The lid of our product hopper is 2 mm stainless sheet with a round opening, 316 mm across, for looking in and cleaning. A loose cap closes it. The cap is flat inside, and its skirt is 332 mm across inside at the top, widens downward, and reaches 12.8 mm below the cap's inner face.

Wash water lies on the lid and must not run into the opening, with the cap on or off. The cap should rest on your part and lift off with one hand. Water caught under the skirt must be able to drain.

The part is above food and cosmetic products, so it counts as product contact, and it is rinsed at 80 °C. It carries only the cap. We build 60 machines a year with one each.

An upright ring round the opening does all of it: it dams the water on the lid, and its top edge carries the cap. It is 316L, as it stands over the product, and is welded to the lid.

The bore is 316 mm, level with the opening's edge, so there is no ledge inside for product to sit on. With a 2 mm wall, the same as the lid's sheet, the outside is 320 mm. That leaves 6 mm to the skirt all round, enough for the cap to drop on without aiming.

The height is 16 mm. The skirt reaches down 12.8, which leaves a 3.2 mm slot above the lid for water to drain. A ring of less than 12.8 mm would put the skirt on the lid and lift the cap off its seat.

The ring is sawn from thin-walled tube, so there is no strip to roll and join. 320 x 2 mm isn't a common size and has to be ordered, but little more than a metre lasts a year.

The model, in FreeCAD:

```python
"""Manway collar."""

import FreeCAD as App
import Part
from FreeCAD import Vector

HOPPER_T = 2
MANWAY_D = 316
MANWAY_COLLAR = 16

outer = Part.makeCylinder(MANWAY_D / 2 + HOPPER_T, MANWAY_COLLAR)
bore = Part.makeCylinder(MANWAY_D / 2, MANWAY_COLLAR)
collar = outer.cut(bore)

result = collar
Part.show(result)
```
